- Datum: rotor axis; height 0 is the bottom face of the lower bush.
- Job: carries the gear and propeller of a small quadcopter, and passes the lift to the airframe.
- Bushes: oiled bronze, 1.5 mm bore, at 0 to 2.0 and 6.4 to 8.4.
- Gear: plastic, boss from 8.45 up. Its hole takes the running diameter up to 9.0, narrows to 1.28 at 9.2 and ends at 12.7.
- Assembly: the gear is already in mesh, so the shaft comes up from below through both bushes and must not scratch them.
- Loads: 0.25 N of lift, and 0.8 N from the teeth at about 9.6.
- Speed: up to 15,000 rpm.
- 800,000 a year; the rotor may float 0.3 mm along its axis.

A headed pin answers the lift without a clip: the head bears up against the lower bush in flight. It is 2.2 mm in diameter and 0.6 mm thick, and sits 0.25 mm below the bush, which leaves the float.

The running length is 1.46 mm in diameter, giving 0.04 mm of play. Bending is slight: 0.8 N x 2.2 mm from the upper bush's middle, over a section modulus of 0.31 mm³, is about 6 MPa.

The gear end has to grip plastic, yet pass through the bushes first. So the shaft steps down at 9.0 mm, and the knurl measures 1.36 mm over its crests. That clears the bores by 0.14 mm and still bites 0.08 mm into the gear. The step stops in the gear's cone.

I cold head it from stainless 304 wire in two blows, then knurl the end and grind where the bushes run. At this volume heading wastes far less steel than turning the head from bar.

The part in build123d (millimetres):

```python
"""Rotor shaft, head down. The lower bush's bottom face, the brief's height 0, is at z = 12.8 here."""

from build123d import *

LEAD_IN = 0.3
TUBE_BOTTOM = 13.0
BUSH_PROUD = 0.2
SHAFT_D, SHAFT_PLAY, SHAFT_HEAD_D, SHAFT_HEAD_H, SHAFT_TOP, END_FLOAT = 1.5, 0.04, 2.2, 0.6, 25.4, 0.25
KNURL_D, KNURL_BLANK_D, SHAFT_STEP, STEP_H = 1.36, 1.28, 21.8, 0.2   # over the crests, and before rolling; the crests pass the bushes
SHAFT_SEAT = TUBE_BOTTOM - BUSH_PROUD - END_FLOAT


def shaft_profile(tip_d=KNURL_D):
    """Half the rotor shaft's outline, (radius, height)."""
    shank, head, tip, bottom = (SHAFT_D - SHAFT_PLAY) / 2, SHAFT_HEAD_D / 2, tip_d / 2, SHAFT_SEAT - SHAFT_HEAD_H
    step_end = SHAFT_STEP + STEP_H * (shank - tip) / (shank - KNURL_BLANK_D / 2)
    return [(0, bottom), (head - 0.2, bottom), (head, bottom + 0.2), (head, SHAFT_SEAT), (shank, SHAFT_SEAT), (shank, SHAFT_STEP), (tip, step_end),
            (tip, SHAFT_TOP - LEAD_IN), (KNURL_BLANK_D / 2 - 0.12, SHAFT_TOP), (0, SHAFT_TOP)]


# A headed pin whose head carries the thrust. Its thinner end is knurled for the gear, and is drawn over the crests
with BuildPart() as part:
    with BuildSketch(Plane.XZ) as section:
        Polygon(*shaft_profile(), align=None)
    revolve(section.sketch, Axis.Z)

result = part.part
```
